Two M3 screw heads on the end of a linear axis's slide need a cover that comes off without unscrewing anything, 3,000 a year. With y outwards from the slide's end face and z from the axis's mounting face, it grips a web 2 mm thick from z 46.9 to 62.1, whose edges have rebates 0.55 mm deep and 1.2 mm long behind them, 4.2 mm wide at x ±13; it fits between two ears 30.4 mm apart and stays below z 64, and the heads at x ±9, z 59 reach y 5. Ribs behind it end on a curve of 32.8 mm radius whose crest is at y 6.3, z 54.5, and rubber buffers strike it at x ±9, z 47.8 with about 60 N each.

To snap on, the legs must spread, so this is unfilled PA6 with walls of 1.2 mm. The clip is a channel 30 mm wide and 17.8 mm high, open at both sides, which leaves the two legs free to bend.

Each leg has two barbs 0.55 mm high and 3 mm wide. They ride over the web on a 0.65 mm lead-in and drop into its rebates. In the mould, two side cores form the inside behind the barbs.

The front is curved to 34 mm, and its inside matches the ribs' 32.8 mm. A buffer's push therefore goes straight through the wall into the ribs and doesn't bend the clip.

For removal, each leg has a notch 6.5 mm wide and 0.7 mm deep for a flat blade. The clip is symmetrical about z 54.5, so the fitter can't put it on the wrong way up.

The model, in FreeCAD:

```python
"""Cover clip. Snaps over the end cover's screws, and meets the buffers. The slide's end lies at y = 0."""

import math

import FreeCAD as App
import Part
from FreeCAD import Vector

DRAFT, MOULD_R = 1, 0.5
COVER_W = 47.6
COVER_FACE_R = 34
COVER_MID_Z = 54.5
CLIP_W, CLIP_OUT, CLIP_TOP, CLIP_BOTTOM, CLIP_WALL, CLIP_GAP = 30, 7.5, 63.4, 45.6, 1.2, 0.1
NOTCH_W, NOTCH_L = 6.5, 0.7  # takes the blade that levers the clip off; one in each leg, so that either way up is right
BARB_W = 3
BARB_H = 0.55
BARB_LEAD = 0.65
BARB_LAND = 0.15
BARB_BACK = 0.35


def rectangle(width, height, radius, z):
    """A rectangle's wire, centred on the z axis; its corners are round if radius is not 0."""
    x, y = width / 2 - radius, height / 2 - radius
    centres = [Vector(x, y, z), Vector(-x, y, z), Vector(-x, -y, z), Vector(x, -y, z)]
    if radius == 0:
        return Part.makePolygon(centres + centres[:1])
    starts = [Vector(radius, 0, 0), Vector(0, radius, 0), Vector(-radius, 0, 0), Vector(0, -radius, 0)]
    edges = []
    for i in range(4):
        j = (i + 1) % 4
        edges.append(Part.makeCircle(radius, centres[i], Vector(0, 0, 1), 90 * i, 90 * (i + 1)))
        edges.append(Part.makeLine(centres[i] + starts[j], centres[j] + starts[j]))
    return Part.Wire(edges)


def drafted_block(width, height, mid_z, length, draft, radius=0):
    """A block that stands on the plane y = CLIP_GAP and narrows outwards, along +y."""
    inset = length * math.tan(math.radians(draft))
    base = rectangle(width, height, radius, 0)
    end = rectangle(width - 2 * inset, height - 2 * inset, radius - inset if radius else 0, length)
    block = Part.makeLoft([base, end], True, True)
    block.Placement = App.Placement(Vector(0, CLIP_GAP, mid_z), App.Rotation(Vector(1, 0, 0), -90))
    return block


def round_face(apex, radius):
    """All that lies behind a cover's round face, whose apex stands at y = apex."""
    return Part.makeCylinder(radius, 2 * COVER_W, Vector(-COVER_W, apex - radius, COVER_MID_Z), Vector(1, 0, 0))


def clip_room():
    """The inside of the cover clip."""
    behind = round_face(CLIP_OUT - CLIP_WALL, COVER_FACE_R - CLIP_WALL)
    room = drafted_block(CLIP_W + 2, CLIP_TOP - CLIP_BOTTOM - 2 * CLIP_WALL, (CLIP_TOP + CLIP_BOTTOM) / 2, CLIP_OUT, DRAFT)
    room = room.common(behind)
    return room.makeFillet(MOULD_R, [e for e in room.Edges if e.Length > CLIP_W and e.CenterOfMass.y > CLIP_OUT / 2])


def clip_notches():
    return [
        drafted_block(NOTCH_W, 2 * CLIP_WALL, z, NOTCH_L, 3 * DRAFT)
        for z in (CLIP_TOP - CLIP_WALL / 2, CLIP_BOTTOM + CLIP_WALL / 2)
    ]


face, room, notches = round_face(CLIP_OUT, COVER_FACE_R), clip_room(), clip_notches()
crest = CLIP_GAP + BARB_LEAD
barb = [(CLIP_GAP, -0.2), (CLIP_GAP, 0.05), (crest, BARB_H), (crest + BARB_LAND, BARB_H), (crest + BARB_LAND + BARB_BACK, 0), (crest + BARB_LAND + BARB_BACK, -0.2)]

clip = drafted_block(CLIP_W, CLIP_TOP - CLIP_BOTTOM, (CLIP_TOP + CLIP_BOTTOM) / 2, CLIP_OUT, DRAFT, 0.6)
clip = clip.common(face)
front = max((f for f in clip.Faces if isinstance(f.Surface, Part.Cylinder)), key=lambda f: f.Area)
clip = clip.makeFillet(0.5, front.Edges)
clip = clip.cut([room] + notches)

barbs = []
for x in (-CLIP_W / 2 + 0.1, CLIP_W / 2 - 0.1 - BARB_W):
    for leg, inward in ((CLIP_TOP - CLIP_WALL, -1), (CLIP_BOTTOM + CLIP_WALL, 1)):
        points = [Vector(x, y, leg + inward * high) for y, high in barb]
        profile = Part.Face(Part.makePolygon(points + points[:1]))
        barbs.append(profile.extrude(Vector(BARB_W, 0, 0)))

result = clip.fuse(barbs).removeSplitter()
Part.show(result)
```
